Eight M8 × 25 screws hold a robot's upper arm to the face of its elbow reducer. The arm is heat-treated cast aluminium, and the screw heads would sink into it. Something must spread their load.

- Screws: on a 55 mm circle round the elbow axis, evenly spaced from 22.5°; heads 13 mm across; about 25 kN each.
- Arm: a flat machined face, 11 mm thick over the reducer, with 9 mm holes.
- Reducer: threads 12 mm deep. At least 8 mm must be engaged.
- The joint passes 380 N m at peak by friction alone.
- Mean pressure on the aluminium: 100 MPa at most.
- It lies under a cover, dry.
- Needed: 3,000 a year.

A head alone bears on π/4 × (13² − 9²) = 69 mm², which makes 360 MPa. Eight loose washers would help, but they can be forgotten or mixed up, so I join them into one ring.

It is 76 mm outside and 34 inside, which leaves 6 mm of steel on both sides of each 9 mm hole. Less the holes it covers 3,120 mm², and 8 × 25 kN over that is 64 MPa on average; close to the heads it will be higher. The thickness is 4.76 mm. The screws then enter the reducer by 25 − 11 − 4.76 = 9.2 mm. Without any ring they would reach 14 mm and bottom in the threads.

At a friction of 0.15 the joint grips 200,000 × 0.15 × 0.0275 = 825 N m, twice the peak. C45 is hard enough under the heads. The ring is flat, so it is laser cut, tumbled and blackened.

The model, in OpenSCAD:

```openscad
// Elbow pressure ring, drawn where it lies on the upper arm. The origin is on the shoulder axis; the elbow axis runs along Y at x = 575, z = 0.
// The ring rests on the arm's face at y = -124, and the screw heads look toward -Y.

$fn = 96;

ARM_LENGTH = 575;
CLEARANCE = 9;             // M8
FACE_SCREWS = [55, 8];     // circle, count
PRESSURE_RING = 4.76;
ELBOW_RING = [34, 76];     // inside, outside
FORK_OUT = -124;

module ring(d, count, phase = 0.5) {
    for (k = [0 : count - 1])
        rotate((k + phase) * 360 / count)
            translate([d / 2, 0])
                children();
}

module pressure_ring_blank() {
    difference() {
        circle(d = ELBOW_RING[1]);
        circle(d = ELBOW_RING[0]);
        ring(FACE_SCREWS[0], FACE_SCREWS[1])
            circle(d = CLEARANCE);
    }
}

translate([ARM_LENGTH, FORK_OUT, 0])
    rotate([90, 0, 0])
        linear_extrude(PRESSURE_RING)
            pressure_ring_blank();
```
